- Job: carry a clamp's arm, and turn it as the piston pulls down. Heights are from the shoulder against which the piston stack is clamped.
- Below the shoulder: a 2 mm spacer with an 8.1 mm hole, chamfered 0.5 mm at the shoulder, an 8 mm O-ring, and a piston threaded M8 × 1.
- Fixed pin: 3.92 mm nose with a 1 mm corner radius, tip 2.8 mm from the axis, at height 11.7 with the rod up. It is opposite the arm once the arm has swung in.
- Motion: 90 degrees clockwise from above in the first 12 mm down, then 10 mm straight. Bumpers may give 1.5 mm at each end.
- Bush and seal: 12 mm. The seal's lip is at height 43 with the rod up; it is pushed on over the arm end.
- Arm: underside at 77, with an 11 mm square seat 3.5 mm deep. An M8 screw reaches 20.5 mm into the rod, at 20 N·m.
- Load: 378 N at 35 mm from the axis.
- Chips and oil mist; 1,500 a year.

The rod bends, slides and serves as a cam, so it needs a tough core and a hard skin. I turn tempered 42CrMo4, mill the groove and flats, then induction harden, grind and chrome it.

The groove is 4 mm wide and 3.5 mm deep. A helix blends into a straight run, and both ends overrun by 2 mm, more than the bumpers give. With the rod up, it ends over 4 mm below the seal's lip. Even with the full 13.2 N·m there, the grooved section sees about 116 MPa.

The neck round the arm screw is weaker. The screw's 12.5 kN over 52 mm² makes 240 MPa, and bending adds about 110. The thread starts only 8 mm down, which gives the screw length to stretch and hold its preload.

Four flats, 10.9 mm across, turn the arm without relying on friction. They run out at 30 degrees, so the seal's lip climbs them without being cut.

CAD program (build123d, mm):

```python
"""Rod 12. z = 0 is the piston end, 15 mm below the shoulder; the arm points along -x."""

import math
from types import SimpleNamespace
from build123d import *

EDGE = 0.3  # broken edge
LEAD_R, LEAD_Z = 0.4, 0.7  # 30 degree lead-in for seals and press fits
SQUARE_EDGE = 0.2  # at the mouth of the tapped hole, where the end face is narrow
SNAP_LAND = 1.3
SNAP_T = 1.2
GLAND_WIDTH = 2
END_FLANGE = 4
END_PAD = 1
COVER_LIFT = 0.3
GLAND_LAND = 1.7
COVER_FLAT = 3
BUSH_DEPTH = 12
SWING = 90
GROOVE_CORNER = 1.25  # between the flat floor and the upright flanks
GROOVE_LIP, GROOVE_FLARE = 0.7, 1  # the flanks end this far under the rod's crown, in a 45 degree break
GROOVE_OVERRUN = 2  # along the rod: more than a bumper can give, so the pin never stops the piston
GROOVE_EASE = 0.1  # each flank falls back by this times the sine of the lean: the helix runs free, and only the straight guide is close
GROOVE_SECTIONS = 32
NOSE_CLEAR = 0.3
PIN_HEAD_T = 2.3
PIN_CONE = 4.8
SCREW_HEAD_L = 3.3
SCREW_TIP = 1.5
SCREW_OFFSET = 0.3  # the pin's axis lies this far below that of the set screw that holds it
SCREW_RESERVE = 0.35
DRILL_CONE = math.tan(math.radians(31))
ROD_PLAY = 0.07  # before 20 microns of chrome
STUB_L = 15
STUB_FILLET = 0.5
ROD_THREAD_DEPTH, ROD_DRILL_DEPTH = 23, 27.5
ROD_RELIEF_DEPTH, ROD_RELIEF_PLAY = 8, 0.2  # the thread starts this deep, so that the arm's screw has a length to stretch
FLATS_RAMP = 30  # degrees: the flats run out gently, for the rod seal's lip to climb
PISTON_H = 11
PISTON_HUB = 3.5
PISTON_SEAL_DEPTH = 3.5
SPACER_T = 3
MAGNET_GAP = 0.5
MAGNET_WIDTH = 5
BUMPER_T = 2.5
BUMPER_SEAT = 1
FLATS_PLAY = 0.1
FLATS_CLEAR = 0.5
M5 = SimpleNamespace(name="M5", d=5, pitch=0.8, core=4.2, depth=5, feed=2)
ROD_12 = dict(
    length=77, port=M5, lower_port_z=7.5, upper_port_z=69, screw_z=60, boss=23, boss_h=23, rod=12, rod_out=25,
    arm_w=16, arm_h=16, arm_tip_h=13, arm_slope_l=30, arm_back=9, arm_nose=7, reach=35, bolt_l=30, bolt_drop=21,
    cap_screw=8, cap_pitch=1.25, cap_head=13, cap_socket=6, cap_cbore=13.5,
    flats=11, arm_seat=3.5, cap_hole=8.5, washer_bore=8.4, washer_t=0.8,
    swing_stroke=12, clamp_stroke=10, seat_depth=7, stub=8, bush_l=20, bumper=20,
    pin=4, groove_depth=3.5, set_screw_l=10,
)


def clamp_size(**row):
    """A clamp's sizes with what follows from them. Heights (_z) are above the base of the clamp's body, with the rod up; the shoulder is at 48."""
    s = SimpleNamespace(**row)
    s.stroke = s.swing_stroke + s.clamp_stroke
    s.end_cover_z = s.seat_depth - END_FLANGE
    s.piston_z = s.seat_depth + END_PAD + BUMPER_T - BUMPER_SEAT + s.stroke
    s.spacer_z = s.piston_z + PISTON_H + PISTON_HUB
    s.shoulder_z = s.spacer_z + SPACER_T - BUMPER_SEAT
    s.rod_z = s.shoulder_z - STUB_L
    s.cover_z = s.shoulder_z + BUMPER_T
    s.step_z = s.cover_z - COVER_LIFT
    s.snap_z = s.length - SNAP_LAND - SNAP_T
    s.gland_z = s.snap_z - GLAND_LAND - GLAND_WIDTH / 2
    s.flat_z = s.gland_z - GLAND_WIDTH / 2 - GLAND_LAND
    s.pin_z = s.screw_z - SCREW_OFFSET
    s.boss_z = s.length + s.boss_h
    s.bush_z = s.boss_z - BUSH_DEPTH - s.bush_l
    s.arm_z = s.boss_z + s.rod_out
    s.rod_l = s.arm_z + s.arm_seat - s.rod_z
    s.cbore_depth = s.cap_screw + s.washer_t
    s.washer_z = s.arm_z + s.arm_h - s.cbore_depth
    s.bolt_z = s.arm_z - s.bolt_drop
    s.magnet_bore = s.bore - 2 * (MAGNET_GAP + MAGNET_WIDTH)
    s.spanner = (s.stub + s.bore) / 2 - PISTON_SEAL_DEPTH  # between the piston's two spanner holes
    s.groove_floor = s.rod / 2 - s.groove_depth  # from the rod's axis, as are the next six
    s.groove_lip = s.rod / 2 - GROOVE_LIP
    s.pin_tip = s.groove_floor + NOSE_CLEAR
    s.cover_flat = s.seat / 2 - COVER_FLAT
    s.pin_end = s.cover_flat + PIN_HEAD_T
    s.screw_tip = s.pin_end - (PIN_CONE - SCREW_TIP) / 2 + SCREW_OFFSET
    s.screw_end = s.screw_tip + s.set_screw_l
    s.screw_seat_depth = s.rib - s.screw_end + SCREW_HEAD_L + SCREW_RESERVE
    return s


BORE_25 = clamp_size(**ROD_12, bore=25, side=40, holes=28, rib=22, rib_top=10, rib_foot=14, slots=11, seat=27, at=(43, -143), snap_w=1.75,
                     clip_t=1.2, clip_groove=1.3, clip_d=28.4, clip_back=2.9, clip_lug=4.7, clip_eye=2, snap_eye=None)


def half_section(*points):
    """The sketch of a round piece, from (radius, height) corners."""
    with BuildSketch(Plane.XZ) as sketch:
        Polygon(*points, align=None)
    return sketch.sketch


def cam_track(s, travel):
    """Where the pin stands on the rod after that much of the stroke: degrees from +x, and the track's lean from the axis in radians.

    Unrolled, the track is a slanted line through the released place of the pin, tangent to an arc that ends upright at the end of the swing.
    """
    radius, blend, rest = s.rod / 2, s.pin, max(s.swing_stroke - travel, 0)
    run = math.radians(SWING) * radius - blend
    slant = math.atan2(run, s.swing_stroke) + math.asin(blend / math.hypot(run, s.swing_stroke))
    lean = min(slant, math.asin(min(rest / blend, 1)))
    aside = blend * (1 - math.cos(lean)) + (rest - blend * math.sin(lean)) * math.tan(lean)
    return -math.degrees(aside / radius), lean


def groove_plane(s, travel):
    """The plane across the groove there: its origin on the rod's axis, x along the pin, z along the middle of the flanks."""
    angle, lean = cam_track(s, travel)
    flank = (s.groove_floor + GROOVE_CORNER + s.groove_lip) / 2
    return Plane(origin=(0, 0, s.pin_z - s.rod_z + travel), x_dir=Vector(1, 0, 0).rotate(Axis.Z, angle),
                 z_dir=Vector(0, math.tan(lean) * flank / (s.rod / 2), 1).rotate(Axis.Z, angle))


def groove_ease(s, travel):
    return GROOVE_EASE * math.sin(cam_track(s, travel)[1])


def groove_section(s, travel, half=False):
    """The face across the groove there: flat floor, round corners, upright flanks and broken lips."""
    flank, top = s.pin / 2 + groove_ease(s, travel), s.groove_lip + GROOVE_FLARE
    side = [(s.groove_floor, flank), (s.groove_lip, flank), (top, flank + GROOVE_FLARE)]
    other = [(top, 0), (s.groove_floor, 0)] if half else [(x, -y) for x, y in reversed(side)]
    with BuildSketch() as section:
        Polygon(*reversed(side + other), align=None)
        fillet([v for v in section.vertices().group_by(Axis.X)[0] if abs(v.Y) > GROOVE_CORNER], GROOVE_CORNER)
    return groove_plane(s, travel) * section.face()


s = BORE_25

radius, stub, screw = (s.rod - ROD_PLAY) / 2, s.stub / 2, s.cap_screw / 2
core, relief = screw - s.cap_pitch / 2, screw + ROD_RELIEF_PLAY / 2
flat, flat_z = (s.flats - FLATS_PLAY) / 2, s.rod_l - s.arm_seat - FLATS_CLEAR
helix = [groove_section(s, (s.swing_stroke + GROOVE_OVERRUN) * k / GROOVE_SECTIONS - GROOVE_OVERRUN) for k in range(GROOVE_SECTIONS + 1)]
ends = [(groove_section(s, travel, half=True), groove_plane(s, travel), way) for travel, way in ((-GROOVE_OVERRUN, -1), (s.stroke + GROOVE_OVERRUN, 1))]
with BuildPart() as rod:
    revolve(half_section(
        (0, 0), (stub - LEAD_Z, 0), (stub, LEAD_Z), (stub, STUB_L), (radius - EDGE, STUB_L), (radius, STUB_L + EDGE),
        (radius, s.rod_l - LEAD_Z), (radius - LEAD_R, s.rod_l), (0, s.rod_l)), Axis.Z)
    fillet(rod.edges().filter_by(GeomType.CIRCLE).filter_by_position(Axis.Z, STUB_L, STUB_L).sort_by(SortBy.RADIUS)[0], STUB_FILLET)
    # Tapped end and four flats for the arm
    revolve(half_section(
        (0, s.rod_l), (relief + SQUARE_EDGE, s.rod_l), (relief, s.rod_l - SQUARE_EDGE), (relief, s.rod_l - ROD_RELIEF_DEPTH),
        (screw, s.rod_l - ROD_RELIEF_DEPTH - DRILL_CONE * (relief - screw)), (screw, s.rod_l - ROD_THREAD_DEPTH),
        (core, s.rod_l - ROD_THREAD_DEPTH), (core, s.rod_l - ROD_DRILL_DEPTH),
        (0, s.rod_l - ROD_DRILL_DEPTH - DRILL_CONE * core)), Axis.Z, mode=Mode.SUBTRACT)
    for angle in range(0, 360, 90):
        with BuildSketch(Plane.XZ.rotated((0, 0, angle))):
            Polygon((flat, s.rod_l), (flat, flat_z), (s.rod, flat_z - (s.rod - flat) / math.tan(math.radians(FLATS_RAMP))), (s.rod, s.rod_l), align=None)
        extrude(amount=s.rod / 2, both=True, mode=Mode.SUBTRACT)
    # Cam groove: helix and blend, straight guide and two round ends
    loft(helix, mode=Mode.SUBTRACT)
    extrude(helix[-1], s.clamp_stroke + GROOVE_OVERRUN, dir=(0, 0, 1), mode=Mode.SUBTRACT)
    for half, plane, way in ends:
        revolve(half, Axis(plane.origin, way * plane.x_dir), 180, mode=Mode.SUBTRACT)

result = rod.part
```
